Inside a robot's base joint, this piece closes the motor's rear, holds a rotor bearing and carries the brake. Datum: the motor case's rear face, z rearward.

The case is 168 mm outside and 150 in its bore. Four long M4 screws on a circle of 159, at 45°, pass through your part into the gear. Motor leads leave by a slot 12 wide at 180°. The winding, 117 to 145 across, ends at z −3.

The bearing is 52 by 7, its front face at z −3, and a 3 mm ring fills the space behind it. The shaft ahead of it is 43 thick. The brake, 104 across, bears at z 7. Its four M4 screws, on a circle of 94 at 0°, reach 8 past that face.

Thrust is 420 N either way, brake torque 9 N m. Everything must pass a bore of 170. 200 a year.

Rotor, stator and brake must share one axis, so all the seats are turned on one piece of 6061. A pilot 2 mm deep enters the case's bore, and the flange matches the case at 168 mm.

The bearing's bore is 10 mm deep, for the bearing and the ring behind it. A lip 1.5 mm thick, with a bore of 48, stops the outer ring and clears the shaft. The thrust shears it with 420 / (π × 52 × 1.5) = 1.7 MPa. In the other direction the brake clamps the bearing through the ring.

A rim 1.5 mm high centres the brake. Under it the plate is 9 mm thick. That gives its M4 screws 8 mm of thread, with the tips still inside the plate, and leaves 1 mm to the winding. A notch in the edge continues the case's slot for the leads. The holes are drilled in a jig.

The part in CadQuery (millimetres):

```python
"""End shield 50. Holds the rotor's fixed bearing against a lip, and centres the brake in a rim. z starts at the joint's output face; the motor case's rear face lies at z = 133."""

import cadquery as cq

bearing = 52  # outer diameter
gear_end = 80
# motor and brake
stator_d = 150
stack = 25
overhang = 6.5
case_d = 168
case_pcd = 159
lead_slot = 12
shield_t = 7
brake_d = 104
cover_m = 4
case_wall = 11  # from the gear to the rim of the front bearing's seat

BEARING_W = 7
PILOT = 2
SPACER_W = 3
SHIELD_LIP = 1.5
CLEAR = 4.5
FIT = 0.04  # off the diameter of each pilot and hub

stack_z = gear_end + case_wall + 1 + overhang
case_end = stack_z + stack + overhang + 1 + PILOT
shield_end = brake_z = case_end + shield_t
brake_pcd = brake_d - 10

seat, rim = brake_z - SPACER_W - BEARING_W, brake_z + SHIELD_LIP
pilot, z0 = stator_d - FIT, seat - SHIELD_LIP
boss = bearing + 7
edge, rim_edge = 0.5, 0.3  # chamfers

# half the section, from (radius, z)
section = [
    (bearing / 2 - 2, z0),
    (boss / 2 - edge, z0),
    (boss / 2, z0 + edge),
    (boss / 2, case_end - PILOT),
    (pilot / 2 - edge, case_end - PILOT),
    (pilot / 2, case_end - PILOT + edge),
    (pilot / 2, case_end),
    (case_d / 2, case_end),
    (case_d / 2, shield_end - edge),
    (case_d / 2 - edge, shield_end),
    (brake_d / 2 + 2, brake_z),
    (brake_d / 2 + 2, rim),
    (brake_d / 2 + rim_edge, rim),
    (brake_d / 2, rim - rim_edge),
    (brake_d / 2, brake_z),
    (bearing / 2 + edge, brake_z),
    (bearing / 2, brake_z - edge),
    (bearing / 2, seat),
    (bearing / 2 - 2, seat),
]

shield = cq.Workplane("XZ").polyline(section).close().revolve(360, (0, 0, 0), (0, 1, 0))

shield = (
    shield.copyWorkplane(cq.Workplane("XY", origin=(0, 0, shield_end)))
    .polarArray(case_pcd / 2, 45, 360, 4)
    .hole(CLEAR)
    .polarArray(brake_pcd / 2, 0, 360, 4)
    .hole(cover_m)
)

# notch for the motor's leads
shield = shield.moveTo(-case_d / 2, 0).slot2D(case_d - stator_d - 1, lead_slot).cutThruAll()

result = shield
```
